- Connects a titrator's delivery tube to its dosing tip and holds the tip upright among the electrodes. It lifts out by hand for rinsing.
- Datum: top face of a 2.5 mm deck. The hole in the deck is 10.4 mm wide and opens to 11.2 mm over its top 1.2 mm.
- Above the deck is a round socket 39.5 mm high, 12.5 mm wide at the bottom and 13.2 mm at the top.
- The tip is a fluoropolymer capillary, 3 mm outside. It ends 90.5 mm below the datum, and 59.5 mm above it at the tube's joint.
- The tube arrives in an M6 flat-bottom fitting, flared to 4.6 mm, tightened with the fingers above the socket.
- 2 bar; acids, alkalis, silver nitrate, ethanol.
- 1,500 a year.

Titrant passes the joint between flare and capillary, so the holder is wetted and I make it of PTFE, turned from rod and drilled from both ends.

A shoulder stands on the deck. Above it the body tapers with the socket, 0.05 mm clear all round, and so keeps the tip upright. Below it, a 10.2 mm spigot carries an 8 x 1.5 O-ring. The hole squeezes the ring by 0.3 mm, enough to grip yet let go by hand, and the hole's widened top leads it in.

The upper end stands 33 mm over the socket, where fingers reach the fitting. Its M6 port is 13 mm deep with a flat floor for the flare.

The capillary is gripped in a 2.9 mm bore for 20.5 mm, its end flush with that floor. Two bar pushes on it with 0.2 x 7.1 = 1.4 N. Lower down the bore widens to 3.7 mm, so the tip isn't forced in over its whole length.

The model, in build123d:

```python
"""Tip holder. Z = 0 is the spigot's lower end; the datum, the deck's top face, is at z = 4."""

from build123d import *

TIP_PORT = 63.5
TIP_GRIP = 43
TIP_HOLDER, TIP_GLAND = [(4.6, 0), (5.1, 0.8), (5.1, 4), (6.2, 4), (6.53, 41.5), (5.1, 42.5), (5.1, 76.5)], (4, 2.2, 2)  # it tapers as its socket does
SUB = Mode.SUBTRACT


def turned(profile):
    """A body of revolution from (r, z) points; a third number rounds that corner."""
    with BuildPart() as body:
        with BuildSketch(Plane.XZ) as section:
            Polygon(*[p[:2] for p in profile], align=None)
            for r, z, radius in [p for p in profile if len(p) == 3]:
                fillet(section.vertices().sort_by_distance((r, z))[0], radius)
        revolve(axis=Axis.Z)
    return body.part


def solid(profile):
    return turned([(0, profile[0][1]), *profile, (0, profile[-1][1])])


def tapped(d, core, z0, z1, z2):
    """A hole from z0, threaded to z1 and drilled to z2."""
    return solid([(d / 2, z0), (d / 2, z1), (core / 2, z1), (core / 2, z2)])


def gland(root, z, width):
    """The room that an O-ring's groove takes from a shaft."""
    return Pos(0, 0, z - width / 2) * tube(2 * root + 6, 3, width)


def tube(d, wall, length):
    return turned([(d / 2 - wall, 0), (d / 2, 0), (d / 2, length), (d / 2 - wall, length)])


with BuildPart() as holder:  # it stands on the deck, where an O-ring grips
    add(solid(TIP_HOLDER))
    add([gland(*TIP_GLAND), tapped(6, 5, TIP_HOLDER[-1][1], TIP_PORT + 1.5, TIP_PORT)], mode=SUB)
    add(solid([(1.85, 0), (1.85, TIP_GRIP), (1.45, TIP_GRIP), (1.45, TIP_PORT)]), mode=SUB)

result = holder.part
```
